For the face of a drone's camera we want a bright metallic-looking frame that holds two small clear panes, one above the other.

Take the middle of the camera head's flat front face as the origin, x across and z up.
- The face is about 17.9 mm wide and 22.3 mm high, with cut corners.
- The real lens is 5.5 mm in diameter at z = -5.5. An imitation of the same size is at z = +5.5. Both must be seen whole.
- The panes are 0.8 mm thick and identical, one turned upside down. They are glued to the face inside the frame and shouldn't stand out of it.
- Holes for location: 1.2 mm in diameter and 1.1 mm deep, at x = ±7.2, z = 0.

The frame may project 2 mm at most. It gets touched, but carries nothing. Yearly need: 100,000.

This is a thin decorative frame, so I mould it in ABS and spray it silver. A metal frame would only add mass at the nose.

The outline is an octagon 16 mm wide and 22.2 mm high, which stays on the flat face. The frame is 1.2 mm wide and 1.2 mm thick, so the 0.8 mm panes lie 0.4 mm below its front and are shielded from scratches.

A 1.2 mm bar across the middle makes two windows, each 13.6 mm wide and 9.3 mm high. They are the same shape turned by 180°, so one pane fits both, and each shows its 5.5 mm lens whole. Corners are rounded by 0.8 mm.

Two 1.1 mm pegs at the ends of the bar, where the frame has most material, locate the piece and stop it from sitting crooked. They are 1.1 mm long with chamfered ends, and leave 0.1 mm on the diameter for cement.

CAD program (OpenSCAD, mm):

```openscad
// Bezel. Its back lies on the head's face at z = 0; x is across, y is up (the brief's z) and z points out of the face.

$fn = 96;

HEAD_WALL = 1.1;
BEZEL = [[5, -11.1], [8, -8.2], [8, 8.2], [5, 11.1]];
BEZEL_W = 1.2;
BEZEL_T = 1.2;
BEZEL_PEG = [7.2, 1.1];  // x, diameter
PANE_CORNER = 0.8;
PEG_CHAMFER = 0.2;
eps = 0.01;

// A closed outline from its half at positive x.
function both(half) =
    concat(half, [for (i = [len(half) - 1 : -1 : 0]) [-half[i].x, half[i].y]]);

module rounded(r) {
    offset(r = r) offset(delta = -r) children();
}

// The two window openings, one on each side of the crossbar.
module panes() {
    difference() {
        offset(delta = -BEZEL_W) polygon(both(BEZEL));
        square([20, BEZEL_W], center = true);
    }
}

// A peg on the back, chamfered at its tip.
module peg(d, length) {
    translate([0, 0, -length])
        hull() {
            cylinder(d = d - 2 * PEG_CHAMFER, h = length);
            translate([0, 0, PEG_CHAMFER])
                cylinder(d = d, h = length - PEG_CHAMFER + eps);
        }
}

union() {
    linear_extrude(BEZEL_T)
        difference() {
            rounded(PANE_CORNER) polygon(both(BEZEL));
            rounded(PANE_CORNER) panes();
        }
    for (side = [-1, 1])
        translate([side * BEZEL_PEG[0], 0, 0])
            peg(BEZEL_PEG[1], HEAD_WALL);
}
```
